- Drives a contactor's magnet from 24 V DC.
- Wound on an insulated core 9.8 mm in diameter, between cheeks 36.7 mm apart and 20.2 mm in diameter.
- Moving steel arms pass 10.5 mm either side of the core axis; the wound coil also gets a 0.1 mm wrap.
- Needed: at least 380 ampere-turns at 20.4 V with the copper at 100 °C.
- Allowed: 3 W at 24 V and 20 °C, continuous.
- Ends go to two 1.1 mm pins, 8.5 mm above the axis and 7 mm either side of it. Grooves 1 mm wide and 0.7 mm deep lead up the inner face of the 1.8 mm end board, 3.5 mm either side of centre, to notches through it at the pins' height. The ends are wrapped on the board's outer side.
- 75 g shock. 20,000 a year.

For a given voltage and mean turn, wire size alone sets the ampere-turns. Filling the cheeks to 19.9 mm gives a mean turn of π x 14.85 = 46.7 mm. Enamelled copper of 0.16 mm then yields 383 ampere-turns at 20.4 V and 100 °C. With 0.15 mm it would be 337, too few.

The turns set the power. Close layers fit 5,280 turns, with copper filling 57% of the room. That is 246 m of wire and 214 ohms, so 24²/214 = 2.7 W. Wire of 0.17 mm filling the same room would take 3.4 W.

A single 0.16 mm end breaks easily, so each end is skeined threefold to 0.35 mm. It runs in its groove past the layers, takes two turns round the pin and is soldered. Varnish bonds the turns against shock.

CAD program (CadQuery, mm):

```python
"""Winding. The room that the turns fill, and the wire's two ends, skeined threefold, on their way to the pins.

The core's axis is z, with the origin at the middle of its length; up is -x.
"""

import cadquery as cq

ROW_Y = 7
TUBE_D, TUBE_L, COIL_D, COIL_L, WRAP_T = 9.8, 39.4, 19.9, 36.7, 0.1
BOARD_T = 1.8
LEAD_Y = 3.5
LEAD_SLOT_H = 0.7
SKEIN_D = 0.35
SOLDER_GAP = 0.02
COIL_PIN_UP = 8.5
COIL_PIN_D = 1.1
COIL_END = TUBE_L / 2 - BOARD_T
COIL_START = COIL_END - COIL_L

groove, outside = COIL_END + LEAD_SLOT_H - SKEIN_D, TUBE_L / 2 + SKEIN_D
winding = (
    cq.Workplane("XY", origin=(0, 0, COIL_START))
    .circle(COIL_D / 2)
    .circle(TUBE_D / 2)
    .extrude(COIL_L)
)
for side, up in ((-1, 3.9), (1, 7.8)):
    y = side * LEAD_Y
    way = cq.Wire.makePolygon(
        [
            cq.Vector(-up, y, COIL_END - 1),
            cq.Vector(-up, y, groove),
            cq.Vector(-COIL_PIN_UP, y, groove),
            cq.Vector(-COIL_PIN_UP, y, outside),
            cq.Vector(-COIL_PIN_UP, side * (ROW_Y - COIL_PIN_D / 2 - SKEIN_D / 2), outside),
        ]
    ).fillet(0.25)
    lead = (
        cq.Workplane("XY", origin=(-up, y, COIL_END - 1))
        .circle(SKEIN_D / 2)
        .sweep(cq.Workplane(obj=way))
    )
    winding = winding.union(lead)

# two turns round each pin
wraps = (
    cq.Workplane("XY", origin=(-COIL_PIN_UP, 0, outside - SKEIN_D + WRAP_T))
    .rarray(1, 2 * ROW_Y, 1, 2)
    .circle(COIL_PIN_D / 2 + SKEIN_D)
    .circle(COIL_PIN_D / 2 + SOLDER_GAP)
    .extrude(2 * SKEIN_D)
)

result = winding.union(wraps)
```
